A lever lifts the pull rod of a breaker pole and presses its contacts shut with 3,100 N, 10,000 times; this part joins the rod to the pin in the lever. Take the point where the rod's upright axis meets the lever's mid-plane at the pin. The rod ends 37.6 mm above it in an M12 x 1 thread 21 deep, and that distance is set to a gauge and locked beforehand. The lever is 10 thick with an eye of 13 radius, tilts up to 7 degrees either way and can be shifted 1.5 up or down by the pin. The pin has a journal of 20 on one side of the lever and one of 10 on the other, both on an axis 1.5 from the rod's toward the lever's pivot; between them is an eccentric of 16 on the rod's axis. 9,000 are needed a year.

The job calls for a fork with a threaded stud. At 9,000 a year I cast both in one piece in C45 by the lost-wax process, so that the gap needs no milling; thread and shoulder are turned. The gap is 10.4 wide, 0.2 more than the lever on each side, and reaches 19 above the pin, so that the tilted eye clears it at every setting. Each cheek is 4 thick and carries half the load: on the smaller hole 1,550 N / (10 x 4) = 39 MPa. The other hole is 20 and passes the eccentric, which reaches 1.5 + 8 = 9.5. Both are reamed in one jig, because the pin must fit them together. The body ends 27 above the pin and leaves 10.6 below the rod for a lock nut of 6 and the setting. The stud is thinnest at its relief, 10.6 across: 3,100 N / 88 mm2 = 35 MPa, and 3,100 N x 1.5 mm / 117 mm3 = 40 MPa of bending at the ends of the setting.

The model, in build123d:

```python
"""Clevis. Its fine thread is set to a gauge and locked before the pole is fitted. The wipe pin goes in from +y, and the eccentric then lies at the origin."""

from math import acos, sin, tan
from build123d import *

X = Vector(1, 0, 0)
Y = Vector(0, 1, 0)
COARSE = {3: 0.5, 4: 0.7, 5: 0.8, 6: 1, 8: 1.25, 10: 1.5, 12: 1.75, 16: 2}
SIDE_PLAY = 0.2
CLEVIS_NECK = 27
STUD_OUT = 28
CLEVIS_PITCH = 1
LEVER_T = 10
LINK_T = 4
FORK_IN = LEVER_T / 2 + SIDE_PLAY
FORK_OUT = FORK_IN + LINK_T
WIPE_THROW = 1.5
WIPE_JOURNAL = 20
WIPE_STUD = (10, 3, 13)
CLEVIS_R = 16
CLEVIS_GAP = 19


def outline(*corners):
    """A closed outline through corners (u, v), or (u, v, radius) where one is rounded."""
    points, runs = [Vector(*c[:2]) for c in corners], []
    for k, c in enumerate(corners):
        p = points[k]
        if len(c) < 3:
            runs.append((p,))
            continue
        back, on = (points[k - 1] - p).normalized(), (points[(k + 1) % len(points)] - p).normalized()
        half = acos(back.dot(on)) / 2
        leg, rise = c[2] / tan(half), c[2] / sin(half) - c[2]
        runs.append((p + back * leg, p + (back + on).normalized() * rise, p + on * leg))
    if sum(a.cross(b).Z for a, b in zip(points, points[1:] + points[:1])) < 0:
        runs = [run[::-1] for run in runs[::-1]]
    with BuildSketch() as sketch:
        with BuildLine():
            for run, following in zip(runs, runs[1:] + runs[:1]):
                if len(run) == 3:
                    ThreePointArc(*run)
                if (following[0] - run[-1]).length > 1e-6:
                    Line(run[-1], following[0])
        make_face()
    return sketch.sketch


def oblong(u0, u1, v0, v1, *radius):
    return outline((u0, v0, *radius), (u1, v0, *radius), (u1, v1, *radius), (u0, v1, *radius))


def half_section(*corners):
    """Corners (radius, z) of a round piece."""
    return Plane.XZ * outline(*corners)


def facing(x, y, z, way):
    """A place whose z axis points along way."""
    return Location(Plane((x, y, z), x_dir=Y if abs(way.Y) < 0.5 else X, z_dir=way))


def stud(d, length, pitch=None):
    """A turned thread below z = 0, with its relief and chamfer."""
    pitch = pitch or COARSE[d]
    r, root, relief = d / 2, d / 2 - 0.7 * pitch, round(1.6 * pitch, 1)
    return half_section((0, 0), (root, 0), (root, -relief), (r, -relief), (r, r - root - length), (root, -length), (0, -length))


def make_clevis_fork():
    r = CLEVIS_R
    with BuildPart() as fork:
        extrude(Plane.XZ * outline((-r, -r, r), (r, -r, r), (r, CLEVIS_NECK), (-r, CLEVIS_NECK)), FORK_OUT, both=True)
        extrude(Plane.YZ * oblong(-FORK_IN, FORK_IN, -CLEVIS_GAP, CLEVIS_GAP, 1.5), r, both=True, mode=Mode.SUBTRACT)
    return fork.part


with BuildPart() as clevis:
    add(make_clevis_fork())
    with Locations(facing(-WIPE_THROW, FORK_OUT, 0, Y)):
        CounterBoreHole(WIPE_STUD[0] / 2, WIPE_JOURNAL / 2, FORK_OUT)
    revolve(Pos(0, 0, CLEVIS_NECK) * Rot(180, 0, 0) * stud(12, STUD_OUT, CLEVIS_PITCH), Axis.Z)

result = clevis.part
```
